Design the enclosure for the electronics side of a cabinet drive, 160 mm high. x runs up from the foot, d forward from the cabinet plate, z across, with the boards' flank at 0.

- Chassis edge at z 44; back plate to d 4.5; front cover from d 135.
- The front cover has a hook at each end, z 9.5 to 18.5, that reaches back inside the end wall to d 129.6 and catches at d 132.2.
- At the foot a chassis lug, flush with the end wall, fills d 120 to 128 down to z 40. At both ends a chassis lip, d 40 to 90 and down to z 41.5, stands 2.65 mm in from the outside and locates the cover along its height.
- Board screws reach down to z 4.
- At both ends the chassis is notched for tabs at d 16 to 35.5 and 96.5 to 116, with 0.2 mm play at each side, up to z 51. In each notch it has a barb, 11 to 16 mm from the tab's start, at z 43 to 45.
- The fan-side cover snaps on here too: hooks 2.3 to 7.7 mm from each tab's start, catching at z 46.9.
- M5 cabinet screws at x 5 and 155, z 5.5, with 5 mm clear round them.
- A battery holder slides on the foot, on rails at z 3.3 to 5.3 and 31.5 to 33.7.
- Air must pass; IP20; flame-retardant. 10,000 a year.

The cover has to hold to the chassis and be held by the other cover, both in the same four notches. I give each notch one tab, 19.5 mm wide and 1.2 thick, with a window for the chassis barb and another for the fan-side hook. Everything snaps together without screws.

PC-ABS V0, moulded with 2.5 mm walls, leaves 1.5 mm under the board screws. The ledges of the corner cuts are 1.5 mm thick, and the end walls thin to about 1 mm where the front cover's hooks lap. Slides form the end walls, with their windows, rails and vents.

The vents are slots 2.8 mm wide at 4.5 mm pitch, so a finger cannot enter. They sit in both end walls, and air rises past the boards when the drive hangs upright.

At the back the corners are cut 11 mm wide and 11 high for the cabinet screws and their washers. The cut slopes out between d 25 and 50, which lets a leaned key in. The battery rails stand 3 and 4 mm off the foot, on the bars between the vents.

The part in CadQuery (millimetres):

```python
"""Board cover. x and z are the brief's; its d runs along -y."""

from math import radians, tan
import cadquery as cq

DRAFT_IN = 2
HEIGHT = 160
DEPTH = 150
WALL = 2.5
SEAM_D, STRIP_LOW, STRIP_HIGH = 135, 44, 51
PARTING_Z = 45
BACK_T = 4.5
BACK_DRAFT = 1.5
LUG_D = 124
LATCHES, LATCH_W = (16, 96.5), 19.5
LEDGE_X = 11
FOOT_Z = 11
FOOT_D = (25, 50)
FOOT_WALL = 1.5
VENT_PITCH, VENT_W = 4.5, 2.8
FRONT_HOOKS = (14, 69.5)
HOOK_WINDOW = (129.5, 132.3)
LAP = 1.2
FOOT = cq.Plane(origin=(0, 0, 0), xDir=(0, -1, 0), normal=(-1, 0, 0))  # the drive's foot: depth, z, outward
PLAN = cq.Plane(origin=(0, 0, 0), xDir=(1, 0, 0), normal=(0, 0, -1))  # x, depth, downward


def pads(boxes, w0, w1, draft=0, on=FOOT):
    """Rectangles (u0, u1, v0, v1) on a plane, extruded from w0 to w1."""
    sketch = cq.Workplane(on).workplane(offset=w0)
    for u0, u1, v0, v1 in boxes:
        sketch = sketch.moveTo((u0 + u1) / 2, (v0 + v1) / 2).rect(u1 - u0, v1 - v0)
    return sketch.extrude(w1 - w0, taper=draft)


def back_plate_face(z):
    return BACK_T - abs(z - PARTING_Z) * tan(radians(BACK_DRAFT))


def both_ends(shape):
    return shape.mirror("YZ", (HEIGHT / 2, 0, 0), union=True)


def corner_recess(points, z0, z1, lean=0, slope=0):
    """The corner that a cover leaves open for a cabinet screw, from the ledge at z0 down to z1."""
    t = tan(radians(slope))
    ledge = cq.Plane(origin=(0, 0, z0), xDir=(1, 0, -t), normal=(-t, 0, -1))
    outline = cq.Workplane(ledge).polyline(points).close().val()
    way = cq.Vector(tan(radians(lean)), 0, -1).normalized() * (z0 - z1)
    return cq.Workplane(obj=cq.Solid.extrudeLinear(cq.Face.makeFromWires(outline), way))


def cover_room(rim, floor, recess, ledge):
    """The inside of a side cover from its rim to its floor, running out at the back and the front; it is rebated where the front cover's hooks lap."""
    room = pads([(WALL, HEIGHT - WALL, -30, DEPTH + 20)], -rim, -floor, draft=0.6, on=PLAN)
    room = room.cut(both_ends(corner_recess(recess, ledge, floor - 1, lean=1)))
    rebate = (LAP - 0.25, HEIGHT - LAP + 0.25, HOOK_WINDOW[0] - 1.5, DEPTH + 20)
    return room.union(pads([rebate], -rim, -floor - 2, draft=0.5, on=PLAN))


def foot_line(shift):
    slant = LEDGE_X / (FOOT_D[1] - FOOT_D[0])
    return [(-9, -40), (LEDGE_X + shift, -40), (LEDGE_X + shift, FOOT_D[0]), (shift - slant * 10, FOOT_D[1] + 10), (-9, FOOT_D[1] + 10)]


def board_cover_room():
    room = cover_room(STRIP_LOW, WALL, foot_line(WALL), FOOT_Z + FOOT_WALL)
    return room.union(pads([(LAP, HEIGHT - LAP, d + 1, d + LATCH_W - 1) for d in LATCHES], -STRIP_LOW, -42.3, on=PLAN))


def cover_blank(z0, z1):
    points = [(back_plate_face(z0) + 0.2, z0), (SEAM_D - 0.1, z0), (SEAM_D - 0.1, z1), (back_plate_face(z1) + 0.2, z1)]
    return cq.Workplane(FOOT).polyline(points).close().extrude(-HEIGHT)


def board_cover_vents():
    back = [10.7 + k * VENT_PITCH for k in range(13)]
    front = [87.5 + k * VENT_PITCH for k in range(8)]
    slots = [(d, 20.5, 39) for d in back] + [(d, FOOT_Z + FOOT_WALL, 16.5) for d in back[:9]] + [(d, 3, 16.5) for d in back[9:]] + [(d, 3, 7.7) for d in back[4:9]]
    slots += [(d, 20, 38.5) for d in front[:-1]] + [(front[-1], 20, 36)] + [(d, 3, 16) for d in front]
    latches = [box for d in LATCHES for box in ((d + 2, d + 8, 43.5, 47), (d + 1.2, d + 8.4, 50, 52), (d + 10.5, d + 16.5, 42.6, PARTING_Z + 0.1), (d + 10.5, d + 16.5, 47.6, 52))]
    return [(d, d + VENT_W, z0, z1) for d, z0, z1 in slots] + latches + [(*HOOK_WINDOW, FRONT_HOOKS[0] - 5, FRONT_HOOKS[0] + 5)]


RAILS = ((31.5, 33.7, 4), (3.3, 5.3, 3))  # battery holder's rails on the foot: from z, to z, height

part = cover_blank(0, STRIP_LOW)
part = part.cut(both_ends(corner_recess(foot_line(0), FOOT_Z, -1, slope=1)))
tabs = pads([(d, d + LATCH_W, STRIP_LOW, STRIP_HIGH - 0.1) for d in LATCHES], 0, -LAP)
part = part.union(both_ends(tabs))
part = part.cut(board_cover_room())
vents = pads(board_cover_vents(), 1, -LEDGE_X - WALL - 1)
part = part.cut(both_ends(vents))
part = part.cut(pads([(LUG_D - 4.4, LUG_D + 4.4, 39.6, STRIP_LOW + 1)], 1, -4))
bars = [87.5 + VENT_W + k * VENT_PITCH for k in range(8)]
for z0, z1, high in RAILS:
    part = part.union(pads([*[(d, d + VENT_PITCH - VENT_W, z0, z1) for d in bars[:-1]], (bars[-1], bars[-1] + 4.5, z0, z1)], 0, high, DRAFT_IN))
part = part.union(pads([(70.5, 73, 13, 21)], 0, 3, draft=DRAFT_IN))
part = part.union(pads([(70.5, 72, 0.5, 14)], 0, 1, draft=DRAFT_IN))
# way for the battery's lead
part = part.cut(cq.Workplane("XZ").workplane(offset=72.5).polyline([(0, 10), (1.3, 0), (0, 0)]).close().extrude(10))

result = part
```
